- Stays on a studio camera and slides into a mount on a robot's tool face. Camera and fittings weigh up to 10 kg and hang below, their centre 110 mm under the mount.
- Datum: the mount's lower face (z = 0, up positive) and its centre; x is the lens direction.
- Mount: 76 x 76 mm, with a 60° dovetail groove along x, 54 mm wide at z = 0 and 10 deep.
- The plate enters moving toward +x.
- Camera: top face at z = -10; 1/4-20 threads at x = ±50, y = ±15, for screws 16 mm long.
- Two M4 x 20 screws come through the mount from y = -38, at x = ±20, z = 5.
- A sprung 4 mm pin comes from y = +38, at x = 0, z = 7. Its tip rests at y = 28 and draws back 5 mm.
- 100 a year.

The dovetail has to slide by hand and then sit without play, so the plate is milled from 6061 and anodised black. The rail is 0.1 mm narrower than the groove and 0.3 mm lower, so its top stays clear of the groove's floor. The two M4 screws pull it sideways against one flank, whose slope also lifts the plate against the mount's face. Their threads start on 6 mm spot faces, because a drill would wander on the slope.

The base is 122 x 76 x 10 mm. This length puts the camera screws' heads 7 mm outside the mount, where a key reaches them. On the way in, the front pair passes through the groove.

A 6 mm notch receives the sprung pin. From the leading end a ramp rises from y = 27.5 up to the flank, at about y = 32, and pushes the pin back, so the camera catches by itself and leaves only when the pin is pulled. A 60 x 32 mm window lightens the middle, and the M4 threads run out into it.

The part in FreeCAD (millimetres):

```python
"""Camera plate. It is screwed to the camera on the bench, and stays on it.

Here z = 0 is the robot's tool face; the brief's datum, the mount's lower face, lies at z = -40.
"""

import FreeCAD as App
import Part
from FreeCAD import Vector
from math import radians, tan

CLEARANCE = {2: 2.4, 3: 3.4, 4: 4.5, 5: 5.5, 6: 6.6, 8: 9}
MOUNT_W, MOUNT_L, MOUNT_H, MOUNT_T, MOUNT_R, MOUNT_SCREWS = 76, 122, 50, 10, 8, (100, 30)
PLATE_WINDOW = (60, 32, 12)
DOVETAIL_W, DOVETAIL_H, DOVETAIL_ANGLE, DOVETAIL_PLAY, LOCK_SCREWS = 54, 10, 60, 0.1, 40
LOCK_SPOT_D, LOCK_SPOT_Y = 6, -28  # spot faces in the dovetail's flank, on which the lock screws' threads start
CATCH_THREAD = 5
CATCH_PIN = 4
CATCH_STROKE = 5
CATCH_Z = 7
CATCH_NOTCH, CATCH_RAMP = 6, (18, 6)  # its notch in the camera plate, and the ramp that pushes its pin back
MOUNT_FACE = MOUNT_T - MOUNT_H
CAMERA_SCREWS = [Vector(a * MOUNT_SCREWS[0] / 2, b * MOUNT_SCREWS[1] / 2, -MOUNT_H) for a in (-1, 1) for b in (-1, 1)]
LOCK_SPOTS = [Vector(side * LOCK_SCREWS / 2, LOCK_SPOT_Y, MOUNT_FACE + DOVETAIL_H / 2) for side in (-1, 1)]
CATCH_TIP, CATCH_FLOOR = MOUNT_W / 2 - CATCH_THREAD - CATCH_STROKE, MOUNT_FACE + CATCH_Z - CATCH_PIN / 2 - 0.5
CATCH_RAMP_ENDS = (MOUNT_W / 2, CATCH_TIP - 0.5), (MOUNT_W / 2 - CATCH_RAMP[0], CATCH_TIP - 0.5 + CATCH_RAMP[1])


def dovetail_corners(play=0):
    """y and z of the root and the top of the dovetail on which the camera slides into its mount."""
    root, height = (DOVETAIL_W - play) / 2, DOVETAIL_H - 3 * play
    return [(root, MOUNT_FACE), (root + height / tan(radians(DOVETAIL_ANGLE)), MOUNT_FACE + height)]


def dovetail(play=0):
    half = dovetail_corners(play)
    corners = half + [(-y, z) for y, z in half[::-1]]
    points = [Vector(-MOUNT_W / 2, y, z) for y, z in corners]
    return Part.Face(Part.makePolygon(points + points[:1])).extrude(Vector(MOUNT_W, 0, 0))


def rounded_box(length, width, radius, z, height):
    """Box centred on the z axis, with its upright edges rounded."""
    box = Part.makeBox(length, width, height, Vector(-length / 2, -width / 2, z))
    upright = [e for e in box.Edges if abs(e.CenterOfMass.z - z - height / 2) < 0.001]
    return box.makeFillet(radius, upright)


rail = dovetail(DOVETAIL_PLAY).common(rounded_box(MOUNT_W, MOUNT_W, MOUNT_R, MOUNT_FACE, DOVETAIL_H))
plate = rail.fuse(rounded_box(MOUNT_L, MOUNT_W, MOUNT_R, -MOUNT_H, MOUNT_T)).removeSplitter()
plate = plate.cut(rounded_box(*PLATE_WINDOW, -MOUNT_H, MOUNT_H))

for p in CAMERA_SCREWS:
    plate = plate.cut(Part.makeCylinder(CLEARANCE[6] / 2, MOUNT_T, p))

for p in LOCK_SPOTS:
    plate = plate.cut(Part.makeCylinder(LOCK_SPOT_D / 2, DOVETAIL_H, p, Vector(0, -1, 0)))
    plate = plate.cut(Part.makeCylinder(4 / 2, -LOCK_SPOT_Y, p, Vector(0, 1, 0)))

r = CATCH_NOTCH / 2
left, right = Vector(-r, CATCH_TIP, CATCH_FLOOR), Vector(r, CATCH_TIP, CATCH_FLOOR)
tip = Part.Arc(left, Vector(0, CATCH_TIP - r, CATCH_FLOOR), right).toShape()
sides = Part.makePolygon([right, Vector(r, MOUNT_W / 2, CATCH_FLOOR), Vector(-r, MOUNT_W / 2, CATCH_FLOOR), left])
notch = Part.Face(Part.Wire([tip] + sides.Edges))
plate = plate.cut(notch.extrude(Vector(0, 0, DOVETAIL_H)))

corners = [CATCH_RAMP_ENDS[0], (MOUNT_W / 2, MOUNT_W / 2), CATCH_RAMP_ENDS[1], CATCH_RAMP_ENDS[0]]
ramp = Part.Face(Part.makePolygon([Vector(x, y, CATCH_FLOOR) for x, y in corners]))
plate = plate.cut(ramp.extrude(Vector(0, 0, DOVETAIL_H)))

result = plate.removeSplitter()
Part.show(result)
```
